A toy robot listens through its left ear. I need the cap that covers that side of the head and houses the microphone, a capsule 6 mm across and 2.7 thick whose front must reach the open air.

Datum: the centre of the flat on the head's temple, x outward, z up. The head's wall there is 1.5 mm thick. It has a square opening of 9.2 mm with 2 mm corners, centred on the datum and split down the middle by the seam between the head's two shells, which close after the cap is in place. Inside there is free room to x −4, over a square of 12 mm.

The cap must not turn, and must not come off when a child pulls at it. Two thin leads run from the capsule into the head. Outside, the stub of the head's moulding gate, near z 14.6, needs 0.25 mm of room under the cap, and the shoulder comes up to about z −13 when the head leans. The rest is a matter of looks: a bold round ear. Indoor use, 200,000 a year.

The head closes round the opening, so the head itself can hold the cap and no glue or screw is needed. A 9 mm square hub fills the opening and can't turn. Behind the wall it widens to a flange 11.6 mm square and 1 mm thick, which is trapped once the shells shut. To pull the cap off, a child would have to shear that flange.

It is moulded in ABS. Outside, a cushion 2.5 mm high and about 26 mm across carries a stepped round boss that rises to 6.8 mm, and a small horn stands at the top edge.

The boss also makes room for the microphone. A pocket of 6.15 mm runs in from the back to x 5.2, which cores out the thickest part and leaves the leads a straight way into the head. The capsule is glued at its end, behind a 1 mm hole through the remaining 1.6 mm.

The part in CadQuery (millimetres):

```python
"""Left ear cap."""

import math
import cadquery as cq

DRAFT = 1
SKIN_DRAFT = 1.5
PLAY = 0.2
BOND_GAP = 0.15
HEAD_WALL = 1.5
EAR = [(0, -12.8), (5, -12.4), (9.6, -10.9), (13, -7.6), (14.7, -3), (15, 6.6), (13.5, 11), (9, 13.2), (0, 13.6),
       (-4.5, 13.2), (-8.2, 11.8), (-10.3, 8.6), (-11.1, 1), (-10.4, -7.6), (-8.2, -11), (-4.3, -12.5)]
EAR_H, EAR_FULL = 2.5, 2.4
EAR_BOSS = [(1, 0), (1, 7.9), (4.1, 5.9), (4.2, 5.1), (6.2, 4.4), (6.6, 3.7), (6.6, 3), (6.2, 2.8), (6.2, 2.3), (6.7, 2), (6.8, 0)]
HORN_W, HORN_T, HORN_Z = 2.8, 1.3, 14.6
HORN_RELIEF = 0.25  # over the head's gate
EAR_HUB, EAR_FLANGE, EAR_FLANGE_T = 9, 11.6, 1
MIC_D = 6
MIC_SEAT = 5.2
MIC_HOLE_D = 1


def tan(degrees):
    return math.tan(math.radians(degrees))


def spaced(outline, count=36):
    """Points at even steps on the smooth curve through an outline."""
    curve = cq.Edge.makeSpline([cq.Vector(u, v, 0) for u, v in outline], periodic=True)
    return [(p.x, p.y) for p in (curve.positionAt(k / count) for k in range(count))]


def loop(points, height, arcs=2):
    """A smooth closed wire through evenly spaced points, at a height over the YZ plane."""
    ring = [cq.Vector(height, u, v) for u, v in points] * 2
    step = len(points) // arcs

    def way(k):
        return ((ring[k + 1] - ring[k - 1]) * 8 - (ring[k + 2] - ring[k - 2])) * (1 / 12)

    return cq.Wire.assembleEdges([
        cq.Edge.makeSpline(
            ring[k:k + step + 1],
            tangents=[way(k), way(k + step)],
            parameters=[float(i) for i in range(step + 1)],
            scale=False,
        )
        for k in range(3, len(points) + 3, step)
    ])


def dome(outline, depth, full, sections=12):
    """A cushion lofted from an outline on the YZ plane to its crown. full: 2 is elliptic, 5 nearly square."""
    points = spaced(outline)
    wide = max(u for u, v in points)
    low, high = -min(v for u, v in points), max(v for u, v in points)

    def left(h, size):
        return (1 - (h / depth) ** full) ** (1 / full) * (size - h * tan(SKIN_DRAFT))

    heights = [(depth - 0.02) * (1 - (1 - k / 500) ** 3) for k in range(501)]
    run = [0]
    for a, b in zip(heights, heights[1:]):
        run.append(run[-1] + math.dist((a, left(a, wide)), (b, left(b, wide))))

    wires = []
    for k in range(sections + 1):
        h = max(h for h, r in zip(heights, run) if r <= run[-1] * k / sections + 1e-9)
        side, below, above = left(h, wide), left(h, low), left(h, high)
        wires.append(loop([(u * side / wide, (v + low) * (below + above) / (low + high) - below) for u, v in points], h))
    return cq.Workplane(obj=cq.Solid.makeLoft(wires))


def block(at, w, h, r, start, end, taper=0):
    """A rectangle with corner radius r, extruded along X from start to end, where it is narrower by taper."""
    profile = cq.Sketch().rect(w, h).vertices().fillet(r)
    return cq.Workplane("YZ", origin=(start, *at)).placeSketch(profile).extrude(end - start, taper=taper)


boss = cq.Workplane("XY").polyline(EAR_BOSS).close().revolve(360, (0, 0, 0), (1, 0, 0))
horn = block((0, HORN_Z - 2), HORN_W, 6, 1.1, HORN_RELIEF, HORN_T, 5)

# Hub and flange, trapped in the head's seam, and the pocket for a microphone
hub = block((0, 0), EAR_HUB, EAR_HUB, 2, -HEAD_WALL - PLAY - 0.1, 0)
flange = block((0, 0), EAR_FLANGE, EAR_FLANGE, 2.5, -HEAD_WALL - PLAY - EAR_FLANGE_T, -HEAD_WALL - PLAY)
pocket_r, pocket_depth = (MIC_D + BOND_GAP) / 2, MIC_SEAT + 4
pocket = cq.Workplane(obj=cq.Solid.makeCone(
    pocket_r, pocket_r + pocket_depth * tan(DRAFT), pocket_depth,
    cq.Vector(MIC_SEAT, 0, 0), cq.Vector(-1, 0, 0),
))
mic_hole = cq.Workplane("YZ", origin=(MIC_SEAT, 0, 0)).circle(MIC_HOLE_D / 2).extrude(8 - MIC_SEAT)

result = (
    dome(EAR, EAR_H, EAR_FULL)
    .union(boss)
    .union(horn)
    .union(hub)
    .union(flange)
    .cut(pocket)
    .cut(mic_hole)
)
```
